A round load plate on a carrier is turned under 500 kg by a pinion, and this part joins the plate to its bearing and takes the pinion's drive. Measured from the top of the bearing's outer ring, which is 240 mm across, the pinion's teeth reach from 14 mm below to 11.5 mm above; it has 20 teeth of module 2.5 and stands 175 mm from the bearing's axis. Twelve M8 screws come up through the outer ring on a 217 mm circle, entering 10.6 mm; eight more come down from the plate on the same circle, entering 12.3 mm, and two 8 mm pins on a 256 mm circle place the plate. The bearing's fixed inner ring is 177.5 mm across at the top. Drive torque is 220 N m with peaks of 350 N m, and 200 are needed yearly.

The pinion and its distance settle the teeth: 2 × 175 / 2.5 − 20 = 120. At the peak of 350 N m they carry 350 / 0.15 = 2.33 kN, about 87 MPa at the root over the 23.5 mm in mesh. Heat-treated 42CrMo4 bears that as it is sold, so I turn and hob it without hardening afterwards, which would warp a thin ring.

The ring hangs down round the bearing: a recess of 240.16 mm centres it, and the 25 mm wide teeth lie beside the bearing, not on top of it. That saves 12 mm of height.

The web over the bearing is 13 mm thick. It holds both sets of M8 threads and keeps the plate 1.5 mm above the pinion's end. The two sets share a circle, so I turn one by 7.5°, which keeps neighbouring holes 14 mm apart.

The 190 mm bore stays 6 mm clear of the fixed inner ring. The pin holes are reamed tight, so the pins stay here when the plate comes off.

The part in build123d (millimetres):

```python
"""Ring gear. z = 0 is its top face, under the plate; the top of the bearing's outer ring lies at z = -13."""

import math
from build123d import *

MILLED_PLAY = 0.16  # of the bearing's outer ring in the recess, on the diameter
LEAD_IN = 0.5
TABLE_SCREWS = 8
TABLE_DOWEL_PCD = 256
DOWEL_D = 8
DOWEL_TIGHT = DOWEL_D - 0.02
SLEW_D = 240
SLEW_OUTER_PCD = 217
SLEW_SCREWS = 12
MODULE = 2.5
BACKLASH = 0.15
RING_TEETH = 120
RING_H = 25
RING_WEB = 13
RING_BORE = 190
HANG = (Align.CENTER, Align.CENTER, Align.MAX)
SIDES = (1, -1)


def circle_of(pcd, count, start=0, at=(0, 0)):
    turns = [math.radians(start + 360 * k / count) for k in range(count)]
    return [(at[0] + pcd / 2 * math.cos(a), at[1] + pcd / 2 * math.sin(a)) for a in turns]


def toothed(teeth):
    """An involute spur gear's outline, 20 degrees, with a tooth on +x."""
    pitch = MODULE * teeth / 2
    base, root, tip = pitch * math.cos(math.radians(20)), pitch - 1.25 * MODULE, pitch + MODULE
    involute = lambda r: math.tan(a := math.acos(min(base / r, 1))) - a
    spread = lambda r: (math.pi * MODULE / 2 - BACKLASH) / (2 * pitch) + involute(pitch) - involute(r)
    at = lambda r, a: (r * math.cos(a), r * math.sin(a))
    foot, step, edges = root + 0.3 * MODULE, 2 * math.pi / teeth, []
    gap = min(spread(foot) + 0.2 * MODULE / root, step * 0.47)
    for k in range(teeth):
        a = k * step
        for way in SIDES:
            edges.append(Edge.make_line(at(root, a + way * gap), at(foot, a + way * spread(foot))))
            edges.append(Edge.make_three_point_arc(*(at(r, a + way * spread(r)) for r in (foot, pitch + 0.2 * MODULE, tip))))
        edges.append(Edge.make_line(at(tip, a - spread(tip)), at(tip, a + spread(tip))))
        edges.append(Edge.make_line(at(root, a + gap), at(root, a + step - gap)))
    return Face(Wire(edges))


TABLE_HOLES = circle_of(SLEW_OUTER_PCD, TABLE_SCREWS)
SLEW_OUTER_START = 7.5
TABLE_DOWELS = circle_of(TABLE_DOWEL_PCD, 2, 22.5)
RING_TAPS = TABLE_HOLES + circle_of(SLEW_OUTER_PCD, SLEW_SCREWS, SLEW_OUTER_START)

with BuildPart() as gear:
    extrude(toothed(RING_TEETH), RING_H, dir=(0, 0, -1))
    Hole(RING_BORE / 2)
    with Locations((0, 0, -RING_WEB)):
        Cylinder((SLEW_D + MILLED_PLAY) / 2, RING_H, align=HANG, mode=Mode.SUBTRACT)
    chamfer([e for e in gear.edges().group_by(Axis.Z)[0].filter_by(GeomType.CIRCLE) if abs(e.radius - SLEW_D / 2) < 1], LEAD_IN)
    with Locations(RING_TAPS):
        Hole(4)
    with Locations(TABLE_DOWELS):
        Hole(DOWEL_TIGHT / 2)

result = gear.part
```
